In an air swivel drive this part turns the shaft 180 degrees and back, pushed by 6 bar from either side in a chamber of 96 mm bore and 54 mm length round a 44.8 mm hub. From the shaft's axis, with x outward, y across and z from mid-length, the shaft offers a flat at x = 18 mm with three M5 threads at y = 8, z = 0 and ±10.5, a side wall at y = 2, and a seat 53.3 mm long with 7 mm corner radii. A moulded rubber frame between y = -2 and 2 needs a groove 3 mm deep to every chamber wall and is shut in by a 2 mm plate with two M4 screws at x = 35.2, z = ±19; only rubber may touch the chamber, and 100 vanes a year are wanted.

The air pushes with 0.6 × 25.6 × 54 = 829 N, centred 17.2 mm outside the shaft's flat. That makes 14.3 N m at the seat. Three M5 screws, at least 5.3 mm from the tipping edge, share it at no more than 0.9 kN each.

Aluminium 6061 is ample for this and is milled from a block. The plate is 12 mm thick, from y = 2 to 14, so its flat side bears on the shaft's wall. It stays 0.4 mm clear of bore, floor and cover.

The screws enter from the tip. Counterbores about 17 mm deep leave 12 mm of metal under their heads. A boss of 19.6 × 48 mm, 4 mm high, fills the rubber frame and takes the plate's two M4 threads. The groove is thus open on one side, and the seal drops in without stretching.

The model, in CadQuery:

```python
"""Vane."""

import math
import cadquery as cq

HOUSING_TOP = 140
COVER_T = 9
CHAMBER_D = 96
CHAMBER_FLOOR = 77
CHAMBER_TOP = HOUSING_TOP - COVER_T
CHAMBER_H = CHAMBER_TOP - CHAMBER_FLOOR
HUB_D = 45
HUB_PLAY = 0.2
SHAFT_D = HUB_D - HUB_PLAY
VANE_ROOT, VANE_T, VANE_GAP, VANE_CORNER = 18, 12, 0.4, 7
GLAND_W = 4
GLAND_DEPTH = 3
SEAL_MID, SEAL_SPAN, SEAL_SCREW_Z = (CHAMBER_D + SHAFT_D) / 4, (CHAMBER_D - SHAFT_D) / 2, 19
VANE_SCREWS = [(GLAND_W / 2 + VANE_T / 2, 10.5 * k) for k in (-1, 0, 1)]
DRILL_POINT = 140


def tapped(size, pitch, depth, mouth=0.3):
    """The room of a tapped hole with a 90 degree mouth, running along +y from the origin."""
    drill = round(size - pitch + 0.01, 1)
    drilled = depth + 2 * pitch
    tip = drilled + drill / 2 / math.tan(math.radians(DRILL_POINT / 2))
    return (
        cq.Workplane("XY")
        .polyline([
            (0, 0),
            (size / 2 + mouth, 0),
            (size / 2, mouth),
            (size / 2, depth),
            (drill / 2, depth),
            (drill / 2, drilled),
            (0, tip),
        ])
        .close()
        .revolve(360, (0, 0), (0, 1))
    )


bore = cq.Workplane("XY").circle(CHAMBER_D / 2 - VANE_GAP).extrude(CHAMBER_H / 2, both=True)

# The chamber's section from hub to bore and floor to cover, less a margin all round
gland = (
    cq.Workplane("XZ", origin=(SEAL_MID, GLAND_W / 2, 0))
    .rect(SEAL_SPAN - 2 * GLAND_DEPTH, CHAMBER_H - 2 * GLAND_DEPTH)
    .extrude(GLAND_W)
)

seal_tap = tapped(4, 0.7, 9.2).translate((SEAL_MID, -GLAND_W / 2, SEAL_SCREW_Z))

vane = (
    cq.Workplane("XY", origin=(VANE_ROOT, GLAND_W / 2, 0))
    .box(CHAMBER_D / 2 - VANE_ROOT, VANE_T, CHAMBER_H - 2 * VANE_GAP, centered=(False, False, True))
    .edges("|Y and <X")
    .fillet(VANE_CORNER)
    .intersect(bore)
    .union(gland)
    .copyWorkplane(cq.Workplane("YZ", origin=(CHAMBER_D / 2, 0, 0)))
    .pushPoints(VANE_SCREWS)
    .cboreHole(5.5, 9, 18)
    .cut(seal_tap)
    .cut(seal_tap.mirror("XY"))
)

result = vane
```
